Two upright plates form the sides, feet and handles of a 10.5 kg underwater vehicle; we need 600 a year. Datum: floor at mid-length, y aft, z up.

- Upper cross panels: M5 × 16 screws at y ±91 and ±176, M3 at ±62 and ±161, all at z 171.65.
- Lower panel: M5 × 16 at ±100, M3 at ±88, z 19.65.
- Panel inserts are 10 mm deep.
- Thruster on the inner face at (0, 196): four M3 on a 19 mm circle, one pair level.
- Lamp: M3 pivot at (−185, 45), second M3 19 mm ahead, swinging 15° up to 60° down.
- Cable ties at (±25, 169), and two through a cut-out in the starboard rear leg, at z 115 and 130.
- Tool skids: 5 mm holes at z 11, y 0, ±50 and ±150.

Level thrusters at y ±145, z 115 draw water through the sides. Floats inside reach z 252 and y ±213 and leave hand room only within y ±41. Carrying puts 150 N on each plate. Sea water, −5 to 40 °C. The case allows 550 × 300 mm.

The plate has to be light in water, kind to hands and full of holes, so I rout it from 10 mm HDPE sheet. HDPE is lighter than sea water, cannot corrode and needs no mould. One shape serves both sides.

The outline is 457 × 254 mm with 27 mm corners, which covers the floats. A six-sided window from z 26 to 161 feeds the level thrusters and leaves 7.9 mm of plastic below the upper M5 holes.

The middle hand slot is 199 × 26 mm and spans the gap between the floats. The rim above it is 14.5 mm high. Under 150 N it sees 150 × 199 / 8 / 328 mm³ = 11 MPa, against about 25 MPa at yield. Square edges would be hard on a hand, so I round the hand slots and the whole outline by 2 mm on both faces, for which the plate is turned over once. The 328 mm³ allow for the rounding, which costs the rim 6% of its section modulus.

The fingers go in right above the upright thruster's outlet, and its blades turn about 23 mm below the slot. The plate does not guard them, so the supply must be switched off at the surface before anyone takes hold. A bare plate would not say so: "BLADES BELOW – POWER OFF FIRST" is hot-stamped in yellow foil on the rim above the slot, in letters 6 mm high. HDPE holds glue and paint badly, but takes the foil. Both faces are stamped, as one shape serves both sides.

At 10 mm thick, the M5 × 16 screws still reach 6 mm into their inserts. The lamp's second screw runs in a 3.4 mm arc slot of 19 mm radius, whose ends are its stops. Spare thruster and lamp patterns are cut in the same set-up.

CAD program (FreeCAD, mm):

```python
"""Side plate, drawn lying flat: x is the vehicle's y (aft), y is its z (up), and z is the plate's thickness."""

import math

import FreeCAD as App
import Part
from FreeCAD import Vector

LENGTH = 457
HEIGHT = 254
PLATE_T, PLATE_CORNER = 10, 27
PANEL_T = 12.7  # half-inch sheet
DECK_TOP, BOTTOM_TOP = 178, 26
DECK_MID = DECK_TOP - PANEL_T / 2
BOTTOM_MID = BOTTOM_TOP - PANEL_T / 2
HAND_SLOTS = [(-174, 60), (3, 199), (176, 52)]  # middle, length
HAND_SLOT_Z, HAND_SLOT_H, HAND_SLOT_R = 226.5, 26, 11
HAND_EDGE_R = 2  # rounds the hand slots and the outline, on both faces
WINDOW_TOP, WINDOW_R = 161, 6
WINDOW = [(-140, WINDOW_TOP), (-177, 57), (-125, BOTTOM_TOP), (132, BOTTOM_TOP), (186, 54), (149, WINDOW_TOP)]
LEG_CUTOUTS = [((-194.5, 116.5), 9.5, (-199, 87.5), 4.5), ((193.5, 150), 10, (198, 114), 5)]  # two circles each
DECK_BOLTS, DECK_SCREWS = (91, 176), (62, 161)  # M5 and M3, from the middle of the length
BOTTOM_BOLT, BOTTOM_SCREW = 100, 88
SPARE_MOUNTS = [(-141, 191), (141, 191)]
OPTION_HOLES = {5: [(-143, 246), (-98, 246), *[(y, 11) for y in (-150, -50, 0, 50, 150)]], 4.5: [(-211, 157), (211, 157)], 3.4: [(-30, 195), (30, 195)], 2.5: [(-76, 190), (76, 190)]}
SIDE_TIE_Y, SIDE_TIE_Z, TIE_HOLE = 25, 169, 4.5
LAMP_Y, LAMP_Z, LAMP_PITCH = -185, 45, 19  # pivot screw, and radius of the aiming slot
UPPER_LAMP_Z = 140  # spare place for a second pair of lamps
LAMP_SLOTS = [(LAMP_Z, (-15, 60)), (UPPER_LAMP_Z, (-22, 22))]  # height of the pivot, and degrees below level
CLEAR = {2: 2.4, 2.5: 2.9, 3: 3.4, 4: 4.5, 5: 5.5}  # clearance holes
MOUNT_CIRCLE = 19
UPRIGHT_Z = 196


def polar(r, degrees):
    return r * math.cos(math.radians(degrees)), r * math.sin(math.radians(degrees))


def mount_holes(x, y, turn=0):
    """The four-hole pattern of a thruster."""
    return [(x + dx, y + dy) for dx, dy in (polar(MOUNT_CIRCLE / 2, turn + a) for a in range(0, 360, 90))]


def side_plate_holes():
    """Diameter: places, as (y, z) of the vehicle."""
    holes = {d: list(places) for d, places in OPTION_HOLES.items()}
    holes[CLEAR[5]] = [(s * y, z) for s in (1, -1) for y, z in [*((y, DECK_MID) for y in DECK_BOLTS), (BOTTOM_BOLT, BOTTOM_MID)]]
    holes[CLEAR[3]] += [(s * y, z) for s in (1, -1) for y, z in [*((y, DECK_MID) for y in DECK_SCREWS), (BOTTOM_SCREW, BOTTOM_MID)]]
    holes[CLEAR[3]] += [p for middle in [(0, UPRIGHT_Z), *SPARE_MOUNTS] for p in mount_holes(*middle)] + [(LAMP_Y, LAMP_Z), (LAMP_Y, UPPER_LAMP_Z)]
    holes[TIE_HOLE] += [(s * SIDE_TIE_Y, SIDE_TIE_Z) for s in (1, -1)]
    return holes


def arc(a, b, c):
    return Part.Arc(a, b, c).toShape()


def line(a, b):
    return Part.LineSegment(a, b).toShape()


def prism(edges):
    """A closed outline, through the thickness of the plate."""
    return Part.Face(Part.Wire(edges)).extrude(Vector(0, 0, PLATE_T))


def rounded_prism(points, r):
    """A polygon with rounded corners, through the thickness of the plate."""
    points = [Vector(x, y, 0) for x, y in points]
    corners = []
    for i, p in enumerate(points):
        back = (points[i - 1] - p).normalize()
        ahead = (points[(i + 1) % len(points)] - p).normalize()
        half = back.getAngle(ahead) / 2
        inward = (back + ahead).normalize()
        run = r / math.tan(half)
        corners.append((p + back * run, p + inward * (r / math.sin(half) - r), p + ahead * run))
    edges = []
    for i, corner in enumerate(corners):
        edges += [arc(*corner), line(corner[2], corners[(i + 1) % len(corners)][0])]
    return prism(edges)


def rounded_box(x, y, length, height, r):
    """A rounded rectangle about (x, y), through the thickness of the plate."""
    return rounded_prism([(x + i * length / 2, y + j * height / 2) for i, j in ((-1, -1), (1, -1), (1, 1), (-1, 1))], r)


plate = rounded_box(0, HEIGHT / 2, LENGTH, HEIGHT, PLATE_CORNER)
plate = plate.cut([rounded_box(y, HAND_SLOT_Z, length, HAND_SLOT_H, HAND_SLOT_R) for y, length in HAND_SLOTS])
rims = [e for e in plate.Edges if abs(e.CenterOfMass.z - PLATE_T / 2) > PLATE_T / 4]
plate = plate.makeFillet(HAND_EDGE_R, rims)  # before the other openings are cut, which stay square

openings = [rounded_prism(WINDOW, WINDOW_R)]
for big, big_r, small, small_r in LEG_CUTOUTS:
    way = math.degrees(math.atan2(small[1] - big[1], small[0] - big[0]))
    flank = math.degrees(math.acos((big_r - small_r) / math.dist(big, small)))

    def rim(middle, r, a):
        return Vector(*middle) + Vector(*polar(r, way + a))

    openings.append(prism([
        arc(*(rim(big, big_r, a) for a in (flank, 180, -flank))),
        line(rim(big, big_r, -flank), rim(small, small_r, -flank)),
        arc(*(rim(small, small_r, a) for a in (-flank, 0, flank))),
        line(rim(small, small_r, flank), rim(big, big_r, flank)),
    ]))
for z, (start, end) in LAMP_SLOTS:
    pivot = Vector(LAMP_Y, z, 0)
    r = CLEAR[3] / 2
    first, last = 180 + start, 180 + end
    outer = [pivot + Vector(*polar(LAMP_PITCH + r, a)) for a in (first, (first + last) / 2, last)]
    inner = [pivot + Vector(*polar(LAMP_PITCH - r, a)) for a in (last, (first + last) / 2, first)]
    first_tip = pivot + Vector(*polar(LAMP_PITCH, first)) + Vector(*polar(r, first - 90))
    last_tip = pivot + Vector(*polar(LAMP_PITCH, last)) + Vector(*polar(r, last + 90))
    openings.append(prism([
        arc(*outer),
        arc(outer[2], last_tip, inner[0]),
        arc(*inner),
        arc(inner[2], first_tip, outer[0]),
    ]))
for d, places in side_plate_holes().items():
    openings += [Part.makeCylinder(d / 2, PLATE_T, Vector(x, y, 0)) for x, y in places]
plate = plate.cut(openings)

# The warning of the blades is hot-stamped on the rim above the middle hand slot, on both faces.
result = plate
Part.show(result)
```
